Where a spraying drone's arm leaves the body, it passes through a plastic tub wall and then an arch in a removable canopy. Both openings must be shut against mist and washing, with one part per arm.

Datum: the tub wall's outer face on the arm axis, outward positive.

- Arm tube: 40 mm outside, pushed through from outside at assembly, fixed afterwards.
- Tub wall: 3 mm thick, leaning 1.5° with its top outward, round hole of 46 mm. The tub's rim is 22.5 mm above the arm axis, so the hole is open at the top over a width of 9.5 mm.
- Rim seal: EPDM, 1.5 mm thick between the rim and a flat deck, whose underside is 24 mm above the axis. Its apron hangs between tub and canopy and is cut out round the arm to a radius of 25.5 mm; the ring has to close that cut-out.
- Canopy: 2.5 mm wall, somewhere between 2 and 6.5 mm out, with an arch of 25.5 mm radius open at the bottom. It is lowered from above and lifted off often.
- Inside the tub, a clamp begins 7.4 mm behind the datum.
- Fitted by hand; 18,000 a year; sunlight, water and farm chemicals.

Four surfaces have to be sealed: tube, tub hole, rim seal and canopy arch. A single EPDM ring, pressed in a mould round a mandrel, does all four.

Its bore is 39.4 mm, 0.6 under the tube, and the groove's floor is 46.6 mm for the 46 mm hole, so both stay squeezed. At the hole's open top the groove's floor presses 0.8 mm into the rim seal. The groove is as wide as the wall, but straight; the wall's lean puts it 0.6 mm further out at the top of the hole and 0.6 mm further in at the bottom, which the rubber has to take up by bending. Behind it a lip stands 1.8 mm beyond the hole's edge and tapers toward the inside, so a thumb can snap it in. The deck, laid on later, presses the top of the lip down by 0.8 mm. The ring ends 6 mm behind the datum, short of the clamp.

Outside, a collar of 26.1 mm radius fills the 25.5 mm arch with 0.6 mm of squeeze, and the cut-out in the rim seal's apron likewise. It stays cylindrical for 10.6 mm, which covers the whole band where the canopy can stand. Then it tapers down toward the tube over the last 5 mm.

The model, in build123d:

```python
"""Root grommet. Snaps into the tub's wall at z = 0; its collar stands out through the canopy's arch."""

from math import radians, tan
from build123d import *

Z = (0, 0, 1)
ORIGIN = (0, 0, 0)


def slope(angle):
    return tan(radians(angle))


FACET = 158  # the flats that the arms come through
CANOPY_WALL = 2.5
NOTCH_R = 25.5
DECK_Z = 24
SEAL_T = 1.5
TUB_INSET = CANOPY_WALL + SEAL_T
TUB_RIM = DECK_Z - SEAL_T
TUB_WALL = 3
TUB_DRAFT = 1.5
ROOT_HOLE, ROOT_COLLAR, ROOT_SQUEEZE = 46, 169, 0.3
INNER_D = 40


def sketch(outline, plane=Plane.XY, r=0):
    with BuildSketch(plane) as drawn:
        Polygon(*outline, align=None)
        if r:
            fillet(drawn.vertices(), r)
    return drawn.sketch


def turned(profile, at=ORIGIN, way=Z, mode=Mode.ADD):
    """Revolves a profile of (radius, height) about a line."""
    side = Plane(at, z_dir=way).x_dir
    return revolve(sketch(profile, Plane(at, side, side.cross(Vector(way)))), Axis(at, way), mode=mode)


ROOT_WALL = FACET - TUB_INSET - TUB_RIM * slope(TUB_DRAFT)  # the tub's outside, on the arm's axis

tube, seat, collar, out = INNER_D / 2 - ROOT_SQUEEZE, ROOT_HOLE / 2 + ROOT_SQUEEZE, NOTCH_R + 2 * ROOT_SQUEEZE, ROOT_COLLAR - ROOT_WALL
with BuildPart() as grommet:
    turned([(tube, -6), (seat, -6), (seat + 1.5, -4), (seat + 1.5, -TUB_WALL), (seat, -TUB_WALL), (seat, 0),
            (collar, 0), (collar, out - 5), (tube + 2, out), (tube, out)])

result = grommet.part
```
